- Lower half of a pocket pill box: four compartments of at least 8 mL, each taking a 23.3 x 8.5 mm capsule flat. Pills should show from the side.
- Datum: centre of the underside, Z up, mm.
- A one-piece cover lands at Z 16.1 on the inner walls and at Z 14.6 on a 0.9 wide edge, 60 square, corners R9.
- Its three pegs, Ø2.1 x 6 long, point down from Z 16.1 at X 0 and ±25.3, Y 0. They alone must resist a 30 N lift.
- Its lids part at X 0 with a 0.5 gap. Frames below them fill X 0.9–26.3, Y 3.7–26.1 in each quarter, down to Z 14.0.
- Hinge grooves: Y ±1.6 to ±3.1, roof Z 16.6. Ribs: Y ±0.6 to ±1.4, X ±2.4 to ±22.9, down to Z 14.6.
- Latch bars at X ±14.5: inner face Y ±30.06, top Z 13.4, under a 6 wide window; release at about 8 N.
- Thumb on a lid: 30 N.
- 500,000 a year; food contact; tools without slides.

The tray must hold the pills, seat the lids, grip three pegs and catch four bars, all from a tool that opens straight. I mould it in translucent food-contact PP with 0.9 mm outer walls, parted on the rim's edge.

The partition under the cover's spine is 0.9 mm thick. The divider is 1.2 mm, so that each lid gets about 0.34 mm of seat beside the 0.5 mm gap. Dams at the partition's ends seat the lids' hinge corners, and 0.35 mm crests fill most of the hinge grooves' height at their ends.

The bosses stand where walls meet, which is stiffest. Their 2.0 mm sockets squeeze the pegs by 0.1 mm. Coring them down to 2 mm above the base keeps their walls near 1 mm.

Each nub is 5 mm wide, leaving 0.5 mm on each side in the window. It overlaps the bar by 0.6 mm, with a 40° holding face, so that an upward pull releases it. It tapers both ways from its tip and needs no slide.

The part in FreeCAD (millimetres):

```python
"""Tray."""

import FreeCAD as App
import Part
from FreeCAD import Vector
from math import atan2, cos, pi, radians, sin, sqrt, tan

size = 60
height = 17
corner_r = 9
wall = 0.9
draft = 2  # frosted outer faces
rib_draft = 0.5  # polished inner faces
shut_off_draft = 3
side_room = 0.5  # beside the nubs and bosses, and between rib and wall at each catch
root_r, blend_r = 0.5, 0.2
lid_h = 2.4
rim_z = height - lid_h
dimple_d, dimple_h = 2.4, 0.3  # each gate breaks off below the surface
body_size = 55
foot_r = 3
rim_size, rim_t, rim_edge_r = 59.5, 1.2, 0.3
partition_t, divider_t = 0.9, 1.2  # the divider is wider than the gap between the lids, and carries both
seat_z = height - wall  # the spine and the shut lids lie on the inner walls
dam_l = 12  # closes the way in at the ends of the spine
crest_w, crest_h, crest_slope = 1.2, 0.35, 30  # fills the groove under each end of a hinge
spine_w = 3.2
web_land = 1.5
hinge_y = (spine_w + web_land) / 2
rib_t = 0.8
tab_x = 14.5
tab_w = 10
tab_arm = 2
tab_y = size / 2 + rim_t * tan(radians(shut_off_draft))
nub_w = tab_w - 2 * (tab_arm + side_room)
catch, catch_land, hold_angle = 0.6, 0.2, 40  # a lid opens with about 8 N
ramp_h = catch / tan(radians(hold_angle))
peg_pitch, boss_d = 25.3, 3.8
socket_d, interference = 2, 0.1  # the sockets' core pins are matched to the pegs at the tool trial
peg_l = 6
bore_z, pin_draft = 2, 1  # the bosses are cored down to here


def arc(centre, radius, start, end):
    """A horizontal arc between two angles in radians."""
    points = [centre + Vector(cos(a), sin(a), 0) * radius for a in (start, (start + end) / 2, end)]
    return Part.Arc(*points).toShape()


def outline(side, z):
    """A rounded square that runs parallel to the edge of the lids."""
    c = size / 2 - corner_r
    radius = corner_r - (size - side) / 2
    corners = [
        arc(Vector(x, y, z), radius, i * pi / 2, (i + 1) * pi / 2)
        for i, (x, y) in enumerate([(c, c), (-c, c), (-c, -c), (c, -c)])
    ]
    edges = []
    for corner, following in zip(corners, corners[1:] + corners[:1]):
        straight = Part.LineSegment(corner.Vertexes[1].Point, following.Vertexes[0].Point)
        edges += [corner, straight.toShape()]
    return Part.Wire(edges)


def make_tub(side, floor_z, radius):
    """A drafted block from the rim down to floor_z, with a rounded foot."""
    floor_side = side - 2 * (rim_z - floor_z) * tan(radians(draft))
    block = Part.makeLoft([outline(floor_side, floor_z), outline(side, rim_z)], True, True)
    return block.makeFillet(radius, [e for e in block.Edges if e.BoundBox.ZMax < floor_z + 0.1])


def make_frustum(x, y, z, length, width, h, angle):
    """A drafted rectangular block, centred on x and y."""
    wires = []
    for rise in (0, h):
        inset = rise * tan(radians(angle))
        dx, dy = length / 2 - inset, width / 2 - inset
        corners = [(-dx, -dy), (dx, -dy), (dx, dy), (-dx, dy), (-dx, -dy)]
        wires.append(Part.makePolygon([Vector(x + px, y + py, z + rise) for px, py in corners]))
    return Part.makeLoft(wires, True, True)


def quarter(z):
    """The plan between the partition, the divider and the bosses at height z."""
    inset = (rim_z - z) * tan(radians(rib_draft))
    boss, root = boss_d / 2 + inset, root_r - inset
    partition_y, divider_x = partition_t / 2 + inset, divider_t / 2 + inset
    reach = boss_d / 2 + root_r

    # Centres of the root fillets, on the partition and on the divider
    ay = partition_t / 2 + root_r
    ax = sqrt(reach**2 - ay**2)
    bx = divider_t / 2 + root_r
    by = sqrt(reach**2 - bx**2)
    alpha, beta = atan2(ay, ax), atan2(by, bx)

    boss_end = radians(30)  # inside the outer wall
    end_x, end_y = peg_pitch + boss * cos(boss_end), boss * sin(boss_end)
    outside = Part.makePolygon([
        Vector(end_x, end_y, z),
        Vector(size / 2, end_y, z),
        Vector(size / 2, size / 2, z),
        Vector(divider_x, size / 2, z),
        Vector(divider_x, by, z),
    ])
    return Part.Wire([
        Part.LineSegment(Vector(ax, partition_y, z), Vector(peg_pitch - ax, partition_y, z)).toShape(),
        arc(Vector(peg_pitch - ax, ay, z), root, -pi / 2, -alpha),
        arc(Vector(peg_pitch, 0, z), boss, pi - alpha, boss_end),
        *outside.Edges,
        arc(Vector(bx, by, z), root, pi, pi + beta),
        arc(Vector(0, 0, z), boss, beta, alpha),
        arc(Vector(ax, ay, z), root, pi + alpha, 3 * pi / 2),
    ])


def in_quarters(shape):
    """The shape and its mirror images in the other three quarters."""
    pair = [shape, shape.mirror(Vector(0, 0, 0), Vector(1, 0, 0))]
    return pair + [s.mirror(Vector(0, 0, 0), Vector(0, 1, 0)) for s in pair]


between_ribs = Part.makeLoft([quarter(0), quarter(seat_z)], True, True)


def make_pockets():
    """The room inside the four pockets."""
    pocket = make_tub(body_size - 2 * wall, wall, foot_r - wall).common(between_ribs).Solids[0]
    pocket = pocket.makeFillet(root_r, [e for e in pocket.Edges if e.BoundBox.ZMin < rim_z - 0.1])
    return in_quarters(pocket)


def make_dimple():
    """The recess round a gate."""
    return Part.makeCone(dimple_d / 2, dimple_d / 2 - dimple_h, dimple_h)


# Tub and rim
rim = Part.Face(outline(rim_size, rim_z)).extrude(Vector(0, 0, -rim_t))
rim = rim.makeFillet(rim_edge_r, [e for e in rim.Edges if e.BoundBox.ZLength < 0.1])
under_rim = rim_z - rim_t
tray = make_tub(body_size, 0, foot_r).fuse(rim).removeSplitter()
root_box = App.BoundBox(
    -body_size / 2, -body_size / 2, under_rim - 0.1,
    body_size / 2, body_size / 2, under_rim + 0.1,
)
tray = tray.makeFillet(root_r, [e for e in tray.Edges if root_box.isInside(e.BoundBox)])
tray = tray.cut(make_pockets())

# The inner walls rise above the rim, with a dam at each end of the partition and crests under the hinges
wall_h = seat_z - rim_z
wall_x = (body_size - wall) / 2
inner_walls = make_frustum(0, 0, rim_z, body_size, body_size, wall_h, rib_draft)
inner_walls = inner_walls.cut(in_quarters(between_ribs))
dams = [make_frustum(x, 0, rim_z, wall, dam_l, wall_h, rib_draft) for x in (-wall_x, wall_x)]
tray = tray.fuse(inner_walls.fuse(dams).removeSplitter()).removeSplitter()
crests = [
    make_frustum(x, y, seat_z, rib_t, crest_w, crest_h, crest_slope)
    for x in (-wall_x, 0, wall_x)
    for y in (-hinge_y, hinge_y)
]
tray = tray.fuse(crests)

# Blind sockets: a straight seat for the peg, and a tapered core below it
socket_r = socket_d / 2
core_r = socket_r - (seat_z - peg_l - bore_z) * tan(radians(pin_draft))
lead_in = interference / 2 + blend_r
socket = Part.Face(Part.makePolygon([
    Vector(0, 0, bore_z),
    Vector(core_r, 0, bore_z),
    Vector(socket_r, 0, seat_z - peg_l),
    Vector(socket_r, 0, seat_z - lead_in),
    Vector(socket_r + lead_in, 0, seat_z),
    Vector(0, 0, seat_z),
    Vector(0, 0, bore_z),
])).revolve(Vector(0, 0, 0), Vector(0, 0, 1), 360)
sockets = [socket.translated(Vector(x, 0, 0)) for x in (-peg_pitch, 0, peg_pitch)]
tray = tray.cut(sockets + [make_dimple()])

# A nub for each lid
root, tip, under = rim_size / 2 - rim_edge_r, tab_y + catch, rim_z - rim_t
profile = [
    (root, under), (tab_y, under), (tip, under + ramp_h), (tip, under + ramp_h + catch_land),
    (tab_y, rim_z), (root, rim_z), (root, under),
]
nub = Part.Face(Part.makePolygon([Vector(tab_x - nub_w / 2, y, z) for y, z in profile]))
nubs = in_quarters(nub.extrude(Vector(nub_w, 0, 0)))

result = tray.fuse(nubs).removeSplitter()
Part.show(result)
```
